Where a bait boat's rudder stock passes up through the hull, it needs a bearing that also keeps the lake out. Heights are from the outer face of the hull's roof over the propeller, up positive.

The stock is 4.95 mm stainless and swings 35 degrees each way. The hull and its doubler are 10.3 mm thick together, ABS, with a 10.2 mm hole. A rubber washer, 1 mm thick when squeezed and 17 across, goes against the outer face. Below, the rudder's own washer turns at -3.6. Above, the tiller's underside is at 50. Loaded, the water inside the bearing could rise to about 42. If the rudder jams, the steering pushes sideways with 28 N at height 57. Grease is the only lubricant, and someone at the lake may have to replace the whole thing. Plan on 1,000 a year.

The safest seal is height: the sleeve ends at 49.8, about 8 mm above the water and 0.2 under the tiller. An O-ring pocket at the bottom, 7.5 mm across and 1.8 deep, squeezes a 1.5 mm cord to about 1.28 on the stock and keeps the grease in.

Free-cutting brass, C360, runs well on greased stainless and turns quickly. A flange of 17 x 2.5 mm covers the rubber washer outside. An M10 x 1 thread reaches 19 mm above the flange, through hull and doubler, with length left for a thin nut inside. Undoing that nut frees the sleeve.

Above the thread it slims to 8.5 mm. With the rudder jammed, bending there is 28 x 39 = 1,090 N mm over 53 mm³, about 20 MPa, far below what brass stands. The 5 mm bore guides the stock over about 51 mm, so the tiller's side pull tilts it little. The flange is faced and recessed in a second chucking.

The part in FreeCAD (millimetres):

```python
"""Rudder sleeve. z = 0 is the flange's face, on a rubber washer outside the hull; the bore is greased, and the O-ring in the flange keeps the grease in.

KEEL, ROOF, SLEEVE_Z and RUDDER_TOP are heights from the seam of hull and deck, 62 mm above the outer face of the hull's roof."""

import FreeCAD as App
import Part
from FreeCAD import Vector

SEAL_T = 1
KEEL = -90
TUNNEL = 28  # height of the propeller tunnel
ROOF = KEEL + TUNNEL
STOCK_D = 5
RUDDER_FLANGE, RUDDER_THREAD, RUDDER_TOP = (17, 2.5), (10, 1, 19), -12.2  # the sleeve ends above the loaded waterline
SEAL_POCKET = (7.5, 1.8)  # diameter and depth, for an O-ring 5 x 1.5
SLEEVE_Z = ROOF - SEAL_T  # the flange's face, on its washer under the hull


def turned(points):
    """A solid of revolution about z, from its outline as (radius, z)."""
    outline = [Vector(r, 0, z) for r, z in points]
    face = Part.Face(Part.makePolygon(outline + outline[:1]))
    return Part.makeSolid(face.revolve(Vector(0, 0, 0), Vector(0, 0, 1), 360))


RUDDER_LENGTH, RUDDER_NECK = RUDDER_TOP - SLEEVE_Z, 8.5
RUDDER_OUTLINE = [(RUDDER_FLANGE[0] / 2, -RUDDER_FLANGE[1]), (RUDDER_FLANGE[0] / 2, 0), (RUDDER_THREAD[0] / 2, 0),
                  (RUDDER_THREAD[0] / 2, RUDDER_THREAD[2] - 0.75), (RUDDER_NECK / 2, RUDDER_THREAD[2]), (RUDDER_NECK / 2, RUDDER_LENGTH - 0.4), (RUDDER_NECK / 2 - 0.4, RUDDER_LENGTH)]

low, (pocket, deep) = -RUDDER_FLANGE[1], SEAL_POCKET
sleeve = turned([*RUDDER_OUTLINE, (STOCK_D / 2, RUDDER_LENGTH), (STOCK_D / 2, low + deep), (pocket / 2, low + deep), (pocket / 2, low)])

result = sleeve
Part.show(result)
```
